- Two of these, end to end, form the underside of a heavy transfer vehicle's spine: lower flange of two box beams and floor of the equipment channel between them.
- Datum: the vehicle's middle. The plate runs from there to an end plate at 2150 mm.
- Beam webs stand on it, their outermost faces 280 mm each side of the centreline.
- Cross walls at 0, 585 and 1530 mm divide the channel into three compartments, where spilled water may collect.
- Three equipment trays, centred at 295, 1200 and 1840 mm, are held by M6 screws in a 370 x 320 mm pattern.
- Pull at the middle joint: about 430 kN.
- Lower face 30 mm above the ground.
- 24 a year; both halves alike.

This is a tension flange first and a floor second. I make it 576 mm wide, which leaves an 8 mm ledge outside each outer web for a fillet weld. At 12 mm thick, the pull gives 430,000 / (576 x 12) = 62 MPa at the middle joint, low enough for a butt weld in S355.

The thickness also lets the tray screws go straight into the plate: twelve M6 threads, with no nuts to reach from below.

Each compartment gets one 12 mm drain, at 45, 950 and 1590 mm. These lie clear of the cross walls and the tray screws.

The plate is laser-cut, then drilled and tapped. All holes are symmetrical about the centreline, so the second half is the same part turned round.

The model, in OpenSCAD:

```openscad
// Floor plate. Bottom flange of both beams and floor of the centre channel, half the length.

$fn = 96;

END_X = 2150;
FLOOR_T = 12;
FLOOR_Y = 288;
HATCH_XS = [295, 1200, 1840];
DRAIN_D = 12;
DRAIN_XS = [for (x = HATCH_XS) x - 250];  // one in each compartment of the centre channel
TRAY_SCREWS = [370, 320];
eps = 0.1;

function corners_of(length, width, x = 0, y = 0) =
    [for (i = [-1, 1], j = [-1, 1]) [x + i * length / 2, y + j * width / 2]];

FLOOR_HOLES = [for (x = HATCH_XS) each corners_of(TRAY_SCREWS[0], TRAY_SCREWS[1], x)];

module hole(d) {
    translate([0, 0, -eps])
        cylinder(d = d, h = FLOOR_T + 2 * eps);
}

difference() {
    translate([0, -FLOOR_Y, 0])
        cube([END_X, 2 * FLOOR_Y, FLOOR_T]);
    for (p = FLOOR_HOLES)
        translate(p) hole(6);
    for (x = DRAIN_XS)
        translate([x, 0]) hole(DRAIN_D);
}
```
